This end shield bolts a 48 kg servo motor to its machine and carries the front bearing. Datum: mounting face, x positive toward the machine; millimetres.

- Machine: spigot 180 j6, 4 high; four M12 bolts on a 215 circle, at 45°, heads at the rear; outline within a 250 circle.
- Motor body: front face at x = -20, bore 150. Four M8 rods at radius 85 on the diagonals pull up to 19 kN each. A 6 mm dowel stands 6 mm out of the front face, 84 above the axis. Bolt heads have room beyond 66.5 from the centre lines.
- Bearing 40 x 90 x 23 from x = -10 to -33, radial load 3,060 N. A circlip stands in front of it.
- Brake magnet: face at x = -35.2, six M6 threads at radius 54, two of them level with the axis, and a hole for a 6 mm dowel 54 below the axis. A raised ring on the face, 90 across and 2.2 high, enters the bearing seat and presses the bearing's outer ring forward.
- Shaft: 40 across, shoulder at x = 0; a pulley hub may bear on that shoulder.
- Dust and splashes (IP54), without a rubbing seal.
- 2,000 a year.

Everything hangs on this piece, and it is about 30 mm thick round the bearing. Thick die castings tend to be porous just where the threads and bearing seat lie, so it is sand cast in A356, hardened to T6 and machined. Register and bearing seat are turned in one chucking, which keeps the shaft central in the body.

The plate is 20 mm thick, and the spigot ring roofs the tapped holes, so each M8 rod gets 16 mm of thread. The casting's thread fills 7/8 of the pitch: 19 kN / (0.875 × π × 8 × 16) = 54 MPa. In T6, A356 yields in shear at about 95 MPa; as cast it would at about 48, so the hardening can't be left out. At the corners the ears thin to 11 mm, which gives the bolts 9 mm more room; taller heads reach on into the body's open corners.

The middle of the face lies 2 mm back, so a hub on the shaft's shoulder runs clear. Behind it a 5 mm long lip leaves 0.25 mm round the shaft as a dust gap. The shield ends 0.2 mm short of the magnet, so the six screws clamp the bearing and not the casting. An O-ring groove in the register seals the body.

The model, in build123d:

```python
"""Flange shield. The brief's x is z here: z = 0 is the mounting face, z grows toward the machine, and y is up."""

from functools import cache
from math import cos, radians, sin, tan
from build123d import *

HALF = 96  # half the frame, and the height of the axis
FLANGE_D, EAR_T, FLANGE_T, FLANGE_CORNER_R, FLANGE_BEVEL = 250, 11, 20, 8, 1.5
BOLT_R, BOLT_HOLE_D, EAR_RECESS_R = 107.5, 13, 13
SPIGOT_D, SPIGOT_H = 180, 4
SPIGOT_BORE, FACE_RECESS = 150, 2  # the face lies behind the shaft's shoulder, so that a hub on it runs clear
REGISTER_D, REGISTER_PLAY = 150, 0.04  # both shields and the stator sit in this bore
FRONT_REGISTER_L, FRONT_WALL = 15, 10
LIP_T, LIP_RELIEF_D, SHAFT_GAP = 5, 80, 0.25  # the IP54 build has a narrow gap and a sealed bearing, and no shaft seal
RING_GROOVE_W, RING_GROOVE_DEPTH, RING_GROOVE_AT = 2.65, 1.55, 3  # for O-rings of 2 mm cord
LEAD_IN = 0.8
TIE_R = 85
DOWEL_D, DOWEL_L, DOWEL_PROUD, DOWEL_GRIP, DOWEL_PLAY = 6, 16, 6, 0.02, 0.03  # ISO 2338; they clock both shields and the brake
FRONT_DOWEL_AT = (0, 84)
BRAKE_DOWEL_AT = (0, -54)
DOWEL_DRILL, DOWEL_SPARE = 5.8, 1  # the drill goes this much deeper than the reamer, and a loose hole than its pin
FRONT_BEARING, FRONT_BEARING_X = (40, 90, 23), -FRONT_WALL
BRAKE_SCREW_R = 54
BRAKE_SCREW_SINK = FACE_RECESS + 6.5
BRAKE_SINK_D = 11
BEARING_PINCH = 0.2  # the magnet stands this far off the shield, so that its six screws clamp the outer ring
HUB_END_X = -FLANGE_T - FRONT_REGISTER_L
BRAKE_X = HUB_END_X - BEARING_PINCH
PITCH = {3: 0.5, 4: 0.7, 5: 0.8, 6: 1, 8: 1.25, 10: 1.5}
CORE_DRILL = {3: 2.5, 4: 3.3, 5: 4.2, 6: 5, 8: 6.8, 10: 8.5}
CLEARANCE = {3: 3.4, 4: 4.5, 5: 5.5, 6: 6.6, 8: 9}
DRILL_POINT = 140
THREAD_DEPTH = {"tie": 18, "collar": 10.5, "box": 9.5, "plug": 6, "claw": 6, "hood": 12,
                "tail": 13, "lid": 11.5, "board": 9.5, "terminal": 7.5, "earth": 10.5}


def polar(r, angle):
    return r * cos(radians(angle)), r * sin(radians(angle))


def ring_of(r, count, start=0):
    return [polar(r, start + 360 * k / count) for k in range(count)]


def drill_depth(d, thread):
    return thread + 2 * PITCH[d]


BOLTS = ring_of(BOLT_R, 4, 45)
TIES = ring_of(TIE_R, 4, 45)
DOWEL_DEPTH = DOWEL_L - DOWEL_PROUD
BRAKE_SCREWS = ring_of(BRAKE_SCREW_R, 6)


def turned(points):
    """A solid of revolution about z from its (radius, z) outline."""
    with BuildPart() as body:
        with BuildSketch(Plane.XZ):
            Polygon(*points, align=None)
        revolve(axis=Axis.Z)
    return body.part


@cache
def tapped_hole(d, thread):
    """What drill and tap take away below z = 0."""
    core, depth = CORE_DRILL[d] / 2, drill_depth(d, thread)
    return turned([(0, 0), (d / 2, 0), (d / 2, -thread), (core, -thread), (core, -depth), (0, -depth - core / tan(radians(DRILL_POINT / 2)))])


def dowel_hole(d, depth):
    """What drill and reamer take away below z = 0."""
    core, floor = DOWEL_DRILL / 2, -depth - DOWEL_SPARE
    return turned([(0, 0), (d / 2, 0), (d / 2, -depth), (core, -depth), (core, floor), (0, floor - core / tan(radians(DRILL_POINT / 2)))])


def faces_at(builder, z):
    """The flat faces of a piece that lie at the height z."""
    return builder.faces().filter_by(Plane.XY).filter_by_position(Axis.Z, z - 0.01, z + 0.01)


def flange_outline(more=0):
    with BuildSketch() as outline:
        Rectangle(2 * (HALF + more), 2 * (HALF + more))
        Circle(FLANGE_D / 2 + more, mode=Mode.INTERSECT)
        fillet(outline.vertices(), FLANGE_CORNER_R)
    return outline.sketch


def register(face, length, way):
    """A shield's register with its O-ring groove and lead-in, as (radius, z) from the face outward."""
    r, groove = (REGISTER_D - REGISTER_PLAY) / 2, REGISTER_D / 2 - RING_GROOVE_DEPTH
    steps = [(r, 0), (r, RING_GROOVE_AT), (groove, RING_GROOVE_AT), (groove, RING_GROOVE_AT + RING_GROOVE_W),
             (r, RING_GROOVE_AT + RING_GROOVE_W), (r, length - LEAD_IN), (r - LEAD_IN, length)]
    return [(radius, face + way * z) for radius, z in steps]


seat, spigot, recess, lip = FRONT_BEARING[1] / 2, SPIGOT_D / 2, SPIGOT_BORE / 2, FRONT_BEARING[0] / 2 + SHAFT_GAP
with BuildPart() as shield:
    extrude(flange_outline(), amount=FLANGE_T, dir=(0, 0, -1))
    chamfer(faces_at(shield, -FLANGE_T).edges(), FLANGE_BEVEL)
    add(turned([(0, 0), (spigot, 0), (spigot, SPIGOT_H - LEAD_IN), (spigot - LEAD_IN, SPIGOT_H), (0, SPIGOT_H)]))
    add(turned([(0, -FLANGE_T), *register(-FLANGE_T, FRONT_REGISTER_L, -1), (0, HUB_END_X)]))
    # recessed face, sealing gap, room for the circlip, bearing seat H7
    add(turned([(0, SPIGOT_H), (recess, SPIGOT_H), (recess, -FACE_RECESS), (lip, -FACE_RECESS), (lip, -FACE_RECESS - LIP_T), (LIP_RELIEF_D / 2, -FACE_RECESS - LIP_T),
                (LIP_RELIEF_D / 2, FRONT_BEARING_X), (seat, FRONT_BEARING_X), (seat, HUB_END_X + LEAD_IN), (seat + LEAD_IN, HUB_END_X), (0, HUB_END_X)]), mode=Mode.SUBTRACT)
    # the ears are thinner, for the heads of the flange bolts
    with BuildSketch(Plane.XY.offset(-EAR_T)):
        with PolarLocations(0, 4):
            with Locations((BOLTS[0][0] - EAR_RECESS_R, BOLTS[0][1] - EAR_RECESS_R)):
                RectangleRounded(HALF, HALF, EAR_RECESS_R, align=Align.MIN)
    extrude(amount=EAR_T - FLANGE_T, mode=Mode.SUBTRACT)
    with Locations(*BOLTS):
        Hole(BOLT_HOLE_D / 2, EAR_T)
    with Locations(*BRAKE_SCREWS):
        CounterBoreHole(CLEARANCE[6] / 2, BRAKE_SINK_D / 2, BRAKE_SCREW_SINK, -BRAKE_X)
    with Locations(*[Location((x, y, -FLANGE_T), (180, 0, 0)) for x, y in TIES]):
        add(tapped_hole(8, THREAD_DEPTH["tie"]), mode=Mode.SUBTRACT)
    with Locations(Location((*FRONT_DOWEL_AT, -FLANGE_T), (180, 0, 0))):
        add(dowel_hole(DOWEL_D + DOWEL_PLAY, DOWEL_PROUD + DOWEL_SPARE), mode=Mode.SUBTRACT)
    with Locations(Location((*BRAKE_DOWEL_AT, HUB_END_X), (180, 0, 0))):
        add(dowel_hole(DOWEL_D - DOWEL_GRIP, DOWEL_DEPTH), mode=Mode.SUBTRACT)

result = shield.part
```
